When our little tracked robot runs into a wall, something must touch before its sensor does. That's this part. It goes on the flat front plate; the datum is a point on the plate's face, y across and z up.

Four screws, 2.2 x 6.5 mm, come through the plate from inside at y = ±23.5, z = 10 and z = -9. They stand 4.5 mm out of the face. The sensor head pans above the hull, and its corners sweep up to 10.5 mm ahead of the face.

Stay within the hull's 70 mm width, below the lid at z = 18.3 and above the hull's underside at z = -22.7, and don't reach more than 20 mm forward. The tracks can push with 10 N at most. It should be light and look good from the front, as pupils see that side first. Indoor use, 25 a year.

It has to lead the head's sweep of 10.5 mm, so it reaches 14.8 mm forward and keeps 4.3 mm in hand.

A solid block would be needlessly heavy for 10 N. I use a triangular tube, 67 mm wide and 32 high, with 2 mm walls and a 4.5 mm nose radius. Four V notches cut it to an X as seen from the front. The arms still pass over all four screws, and the thin edges that the notches leave are rounded by 0.5 mm.

It is printed in PLA, standing on its back. The two slopes then lean inwards at about 48 degrees from upright and close at the nose, so thin layers carry them without support inside.

The upper screws hold in bosses 5 mm long, which join the upper slope and hide the 4.5 mm of screw. The lower ones hold in the 2 mm back wall alone, and their tips show in the hollow.

CAD program (build123d, mm):

```python
"""Bumper."""

import math
from build123d import *

UP = (Align.CENTER, Align.CENTER, Align.MIN)
DOWN = (Align.CENTER, Align.CENTER, Align.MAX)
RIGHT, LEFT = -1, 1
SIDES = (RIGHT, LEFT)
PILOT_D = 1.7
BUMPER_W, BUMPER_H, BUMPER_OUT, BUMPER_WALL, BUMPER_NOSE_R = 67, 32, 14.8, 2, 4.5
BUMPER_WAIST, BUMPER_V_W, BUMPER_V_DEPTH, BUMPER_TIP = 38, 27, 13, 0.6
BUMPER_EDGE_R = 0.5
BUMPER_SCREW_Y, BUMPER_SCREW_ZS = 23.5, (-9, 10)  # the lower two pass through the back wall, and the upper two hold in bosses
BUMPER_BOSS_D = 4.5
BUMPER_BOSS_L = 5
BUMPER_PILOTS = [([(0, side * BUMPER_SCREW_Y, z) for side in SIDES], (1, 0, 0), PILOT_D, depth) for z, depth in zip(BUMPER_SCREW_ZS, (BUMPER_WALL, BUMPER_BOSS_L))]


def pilot_holes(groups):
    """Cuts the pilot holes, each with its lead-in, into the piece being built."""
    for mouths, way, d, depth in groups:
        with Locations(*[Plane(at, z_dir=-Vector(way)) for at in mouths]):
            Cylinder(d / 2, depth, align=DOWN, mode=Mode.SUBTRACT)
            Cone(d / 2, d / 2 + 0.2, 0.2, align=DOWN, mode=Mode.SUBTRACT)


top, centre = BUMPER_H / 2, BUMPER_OUT - BUMPER_NOSE_R
run = centre - BUMPER_WALL
normal = math.pi - math.atan2(top, run) - math.acos(BUMPER_NOSE_R / math.hypot(top, run))  # of the slopes, from x
with BuildPart() as bumper:
    for inset, mode in ((0, Mode.ADD), (BUMPER_WALL, Mode.SUBTRACT)):  # a triangular tube with a round nose
        r = BUMPER_NOSE_R - inset
        nose = (centre + r * math.cos(normal), r * math.sin(normal))
        heel = top - inset / math.sin(normal)
        with BuildSketch(Plane.XZ) as section:
            with BuildLine():
                back = [(BUMPER_WALL, heel)] if inset else [(0, top), (BUMPER_WALL, top)]
                Polyline((nose[0], -nose[1]), *[(x, -z) for x, z in back[::-1]], *back, nose)
                ThreePointArc(nose, (centre + r, 0), (nose[0], -nose[1]))
            make_face()
            if inset:
                fillet(section.vertices().group_by(Axis.X)[0], BUMPER_EDGE_R)
        extrude(amount=BUMPER_W / 2, both=True, mode=mode)
    with BuildSketch(Plane.YZ):  # four V notches leave an X
        for way in SIDES:
            Polygon((way * BUMPER_WAIST / 2, 0), (way * BUMPER_W / 2, -top + BUMPER_TIP), (way * BUMPER_W / 2, top - BUMPER_TIP), align=None)
            Polygon((0, way * (top - BUMPER_V_DEPTH)), (BUMPER_V_W / 2, way * top), (-BUMPER_V_W / 2, way * top), align=None)
    extrude(amount=BUMPER_OUT, mode=Mode.SUBTRACT)
    knife_edges = []  # where the end notches cut the slopes' outer faces, and the middle ones their inner faces
    for slope in bumper.faces().filter_by(GeomType.PLANE).filter_by(lambda f: abs(abs(f.normal_at().X) - math.cos(normal)) < 1e-3):
        cut = slope.edges().filter_by(GeomType.LINE).filter_by(Axis.Y, reverse=True)
        knife_edges += [e for e in cut if (abs(e.center().Y) > BUMPER_WAIST / 2) == (slope.normal_at().X > 0)]
    fillet(knife_edges, BUMPER_EDGE_R)
    with Locations(*[Plane((0, side * BUMPER_SCREW_Y, BUMPER_SCREW_ZS[1]), z_dir=(1, 0, 0)) for side in SIDES]):  # under the upper slope
        Cylinder(BUMPER_BOSS_D / 2, BUMPER_BOSS_L, align=UP)
    pilot_holes(BUMPER_PILOTS)

result = bumper.part
```
